- Keeps dust and chips out of one end of a ball screw slide's carriage, and grease in. Two per slide, 6,000 a year.
- Datum: mounting face z = 0, mid-plane y = 0.
- It lies in a 1 mm gap between a plastic cap and a steel plate, both 39 mm wide, from z = 8.5 to 32.
- Cap bosses 4.6 mm across cross the gap at (±15, 22.5), (±6, 12) and (14.5, 28.5).
- The plate is 1 mm thick, with a 14.2 mm hole round the screw.
- Screw: 12 mm, axis at z = 23, with a right-handed ball groove of 10 mm lead, 10.2 mm across its root. The groove's angle at the wiper is fixed by the assembly: in the middle of the carriage, 34 mm inward of the cap's outer face, the groove stands straight above the axis.
- Base raceways: 4 mm across at y = ±19.75, z = 15, each with a slot 1.2 mm high out to y = 23.
- Sliding speed along the travel up to 0.7 m/s; mineral grease.

Three different profiles have to be sealed by one piece that also stands grease, so I mould it in nitrile.

The sheet is 1.15 mm thick. In the 1 mm gap it is squeezed by 13%, which seals its faces without pushing the plate off its bosses. Holes of 4.8 mm let the bosses through.

Round the screw a lip stands 1 mm out into the plate's hole and thins to 0.4 mm, so it can bend. Its bore is 11.8 mm, a 0.1 mm squeeze on the radius. A round lip can't follow the ball groove, so a tooth 0.4 mm thick reaches in to 5.1 mm from the axis, nearly the groove's root. It is thin because the groove slopes through it.

At the sides, lips of 2.15 mm radius fill the raceways with 0.15 mm squeeze, and tabs 1.2 mm high close the slots behind them.

The part in build123d (millimetres):

```python
"""Wiper. Wipes the screw, its groove and both raceways.

Drawn flat: X is the slide's y and Y is its z. Z runs outward along the travel, from the cap's face."""

import functools
from build123d import *

AXIS_Z = 23  # screw, over the mounting face


def both_sides(*places):
    return [(side * y, z) for y, z in places for side in (1, -1)]


ROW_Y = 19.75
ROW_Z = 15
WIRE_SLOT_W, WIRE_SLOT_Y = 1.2, 23
LEAD = 10
NUT_BALL = 2.381
BALL_CIRCLE_R = 6.3
CARRIAGE_L = 54
CARRIAGE_W = 39
CAP_SCREWS = both_sides((15, 22.5), (6, 12))
SHEET_T = 1  # the steel plate; the lips stand out as far
CAP_T = 7
CAP_LOW = 8.5
CAP_TOP = 32
CAP_CORNER = 2
CAP_R = 1
NIPPLE_AT = (14.5, 28.5)
BOSS_HOLE = 4.8
WIPER_T, WIPER_BORE, WIPER_LIP_R = 1.15, 11.8, 2.15  # free sizes: squeezed 13% by the plate, and its lips by 0.1 and 0.15
TOOTH_T, TOOTH_R = 0.4, 11  # the wiper's tooth in the ball groove
SCRAPER_BORE, LIP_LAND = 14.2, 0.4
UP = (Align.CENTER, Align.CENTER, Align.MIN)


def cap_corners():
    side = [(CARRIAGE_W / 2, CAP_LOW), (CARRIAGE_W / 2, CAP_TOP - CAP_CORNER), (CARRIAGE_W / 2 - CAP_CORNER, CAP_TOP)]
    return side + [(-y, z) for y, z in reversed(side)]


@functools.cache
def cap_outline():
    with BuildSketch() as outline:
        Polygon(*cap_corners(), align=None)
        fillet(outline.vertices(), CAP_R)
    return outline.sketch


groove_angle = 360 * ((CARRIAGE_L / 2 + CAP_T + TOOTH_T / 2) / LEAD + 1 / 4)
with BuildPart() as wiper:
    with BuildSketch():
        add(cap_outline())
        with Locations(*both_sides((ROW_Y, ROW_Z))):
            Circle(WIPER_LIP_R)
        with Locations((0, ROW_Z)):
            Rectangle(2 * WIRE_SLOT_Y, WIRE_SLOT_W)
        with Locations(*CAP_SCREWS, NIPPLE_AT):
            Circle(BOSS_HOLE / 2, mode=Mode.SUBTRACT)
    extrude(amount=WIPER_T)
    with Locations((0, AXIS_Z, WIPER_T)):
        Cone(SCRAPER_BORE / 2 - 0.1, WIPER_BORE / 2 + LIP_LAND, SHEET_T, align=UP)  # lip on the screw
        Hole(WIPER_BORE / 2)
    with BuildSketch(), Locations((0, AXIS_Z)):
        Circle(SCRAPER_BORE / 2)
        with PolarLocations(TOOTH_R - BALL_CIRCLE_R + NUT_BALL / 2, 1, groove_angle + 180):
            Circle(TOOTH_R, mode=Mode.SUBTRACT)
    extrude(amount=TOOTH_T)
    with BuildSketch(Plane.XY.offset(WIPER_T)):
        with Locations(*both_sides((ROW_Y, ROW_Z))):
            Circle(WIPER_LIP_R)
            Circle(WIPER_LIP_R - 2 * LIP_LAND, mode=Mode.SUBTRACT)
        Rectangle(2 * ROW_Y, 2 * CAP_TOP, mode=Mode.SUBTRACT)
    extrude(amount=SHEET_T)  # lips in the raceways

result = wiper.part
```
